A vertical pump shaft carries its upper impeller well below the shaft seal. Something has to hold that distance and pass on the clamping force of the shaft nut.

Requirements, with z = 0 on the impeller's upper face:
- The upper end meets a ring of 16 mm outside and 10.05 mm bore at z = 84.4 mm.
- It slides over a ground 10 mm shaft and turns with it at 3,450 rpm.
- Between z = 2 and 3 mm it passes through a 16 mm hole in a fixed plate, and must not touch.
- Clamping force 3 kN. The ends must be parallel within 0.05 mm, or the nut bends the shaft.
- It stands in water emulsion at up to 60 °C.
- 20,000 a year.

This is a plain strut in compression round a shaft, so I cut it from drawn 304 tube, which stands the emulsion, and face both ends on the lathe. Facing gives the 84.4 mm length and the parallel ends that keep the shaft straight.

The bore is 10.2 mm, so it slides over the 10 mm shaft. The outside is 15 mm, which leaves 0.5 mm all round in the fixed plate's 16 mm hole. Every edge has a 0.3 mm chamfer, so no burr can hold an end off its seat. The chamfers cut the end faces to a ring from 10.8 to 14.4 mm, or 71 mm². At 3 kN that is 42 MPa, far below what 304 yields at.

CAD program (CadQuery, mm):

```python
"""Spacer."""

import cadquery as cq

STACK_Z = -39
CHAMBERS = 6
PITCH = 18
CHAMBER_T = 1.2
NEST = 2 * CHAMBER_T
CHAMBER_Z = [STACK_Z - NEST - PITCH * (CHAMBERS - i) for i in range(CHAMBERS)]
IMPELLER_Z = 5
PLATE_T = 1
SLEEVE_D = 15
CLAMP_L = 6
SEAL_L = 32.5
SEAT_Z = -2.5
SEAL_Z = SEAT_Z - SEAL_L
DRIVE_D = 10
SPACER_Z = CHAMBER_Z[1] + IMPELLER_Z + PLATE_T
SPACER_L = SEAL_Z - CLAMP_L - SPACER_Z
outside = SLEEVE_D
bore = DRIVE_D + 0.2
length = SPACER_L
edge = 0.3

result = (
    cq.Workplane("XY")
    .circle(outside / 2)
    .circle(bore / 2)
    .extrude(length)
    .edges("%CIRCLE")
    .chamfer(edge)
)
```
